- Lengthwise beam under the body frame of a small sweeper, one left and one right. It carries water tank, electronics and shell on three legs.
- Datum: rear face of the rearmost cross tube; distances run forward.
- On top: 25 mm cross tubes centred at 12.5, 402, 660 and 992 mm.
- Below: 25 mm square legs at 132, 402 and 642 mm.
- Outer side: a 3 mm web plate from 402 to 992 mm, and a 25 mm nose post at about 1,104 mm.
- Underside: one M5 screw for the chin plate at 1,108 mm.
- Front panel's inner face: 1,124 mm.
- Loads: 138 N at 660 mm, 180 N at 992 mm and 25 N at the nose post, times 2.5 on bumps.
- Splash from below; 100 needed yearly.

The overhang ahead of the last leg decides this beam. The front tank tube presses 350 mm ahead of it and the nose post 462 mm ahead. With the rear tank tube, 18 mm ahead, that gives about 77 Nm at rest and 193 Nm on a bump.

A 25 × 25 × 2 tube with its rounded corners has a section modulus of about 1,230 mm³, so it sees 157 MPa even without help from the web plate. Mild steel S235 yields at 235.

The same width as legs and cross tubes lets all of them meet flush for welding. The tube is 1,120 mm long: it starts level with the rear cross tube and stops just short of the front panel.

It is sawn square and gets one 7 mm hole, in the lower wall only, for a blind M5 nut. Powder coating follows once the frame is welded.

CAD program (CadQuery, mm):

```python
"""Bearer, drawn about its middle. Stations are counted forward from 388 mm behind the brief's datum."""

import cadquery as cq

TUBE, TUBE_WALL = 25, 2
RIVET_NUTS = {5: (7, 1, 11), 6: (9, 1.5, 14)}  # outside, wall, length
BEARER_Y = (388, 1508)
CHIN_SCREW_Y = (1108, 1496)

start, end = BEARER_Y
length = end - start
bore = TUBE - 2 * TUBE_WALL

tube = (
    cq.Workplane("XY")
    .box(TUBE, length, TUBE)
    .edges("|Y")
    .fillet(1.5 * TUBE_WALL)
    .cut(cq.Workplane("XY").box(bore, length, bore).edges("|Y").fillet(0.5 * TUBE_WALL))
)

under = (
    cq.Workplane("XY")
    .center(0, CHIN_SCREW_Y[1] - (start + end) / 2)
    .circle(RIVET_NUTS[5][0] / 2)
    .extrude(-TUBE)
)

result = tube.cut(under)
```
